Needed 100 times a year, this plate closes the top of a robot's wheeled base and carries its body. A push on the body brings 106 N m to it, through two channels, which stand over the posts behind x = 28, with M6 bolts at -81/88 and 17/88 (x/y in mm from a point on the centre line, x forward, y on both sides). Below, it rests on M6 posts at 88/105 and -80/105 and on wheel guide posts, also M6, at 40/103 and -50/103, where springs push up with as much as 90 N each. A plastic lid lies on top, leaving room from x = -166 to 214 and to y = ±237. M4 screws hold cover feet at 110/109 and -94/45, a lidar plate at 128/40, and a motor driver's hanger on the right only, at 118/-126 and 118/-154. The lidar, 56 mm wide, passes through from x = 94 to 156. Cables need a grommet for a 36 mm hole at -68/0.

The channels stand flat over four of the post screws, so all eight are countersunk. An M6 head needs 3.5 mm of depth, which leaves 2.5 mm beneath it in a 6 mm sheet. I laser cut it from 6061-T6, which keeps weight down, and anodise it black.

A push from the front or back, where the bolt rows are only 98 mm apart, gives about 540 N at each channel bolt; one from the side, across 176 mm, gives about 300 N. The worst push is a slanting one, which brings √(540² + 300²), or about 620 N, to one corner bolt. The farthest bolt is 27 mm from the nearest post, so the moment is 17 N m. Even a strip only 30 mm wide would see about 94 MPa, and the sheet yields at 240 MPa or more.

The channel bolts go into pressed-in steel nuts, because the underside is closed in once the base is built. The M4 holes are tapped in the plate. The outline is 349 × 350 mm with 70 mm corners, which gives the lid a broad seat. The lidar's opening is 72 × 62 mm, leaving 3 mm at each side.

The model, in CadQuery:

```python
"""Deck."""

import cadquery as cq

clearance = {3: 3.4, 4: 4.5, 5: 5.5, 6: 6.6, 10: 10.5}  # holes for screws
clinch_hole = {4: 5.4, 6: 8.7}  # self-clinching nuts
wall = 3  # all formed covers
sides = (1, -1)  # left, right
lid_z = 207
step_x = (-131, 186)
step_half = 146
step_rim = 25
block_places = [((110, s * (step_half - step_rim)), s * 90) for s in sides] + [((step_x[0] + step_rim, s * 45), 180) for s in sides]
block_screw = 12
deck_t = 6
deck_top = lid_z - wall
deck_z = deck_top - deck_t
deck_x, deck_half = (-164, 185), 175
posts = [(x, s * 105) for x in (88, -80) for s in sides]
loom_at, loom_d = (-68, 0), 36
lidar_x = 128
lidar_well = (72, 62)
lidar_ear = 40
support_x = (-92, 28)
foot_bolts = [(x, s * 88) for s in sides for x in (support_x[0] + 11, support_x[1] - 11)]
axle_x = -5
track = 300
carrier_y = track / 2 - 47
guide_pitch = 90
guides = [(axle_x + t * guide_pitch / 2, s * carrier_y) for s in sides for t in sides]
driver_at = (104, -126, 130)
hanger_y = driver_at[1] - 14
hanger_screws = [(driver_at[0] + 14, hanger_y + s * 14) for s in sides]


def sunk_head(m):
    """The countersink's diameter for ISO 10642."""
    return round(2.24 * m + 0.2, 1)


block_locations = [cq.Location((*p, deck_top), (0, 0, 1), turn) for p, turn in block_places]
block_screws = [(p * cq.Location((-block_screw, 0, 0))).toTuple()[0][:2] for p in block_locations]
lidar_plate_screws = [(lidar_x, s * lidar_ear) for s in sides]

well = (
    cq.Workplane("XY", origin=(lidar_x - 4, 0, deck_z))
    .rect(*lidar_well)
    .extrude(deck_t)
    .edges("|Z")
    .fillet(5)
)

deck = (
    cq.Workplane("XY", origin=(0, 0, deck_z))
    .center(sum(deck_x) / 2, 0)
    .rect(deck_x[1] - deck_x[0], 2 * deck_half)
    .extrude(deck_t)
    .edges("|Z")
    .fillet(70)
    .cut(well)
    .faces(">Z")
    .workplane(origin=(0, 0, deck_top))
    .pushPoints([loom_at])
    .hole(loom_d)
    .pushPoints(posts + guides)
    .cskHole(clearance[6], sunk_head(6), 90)
    .pushPoints(foot_bolts)
    .hole(clinch_hole[6])
    .pushPoints(block_screws + hanger_screws + lidar_plate_screws)
    .hole(4)
)

result = deck
```
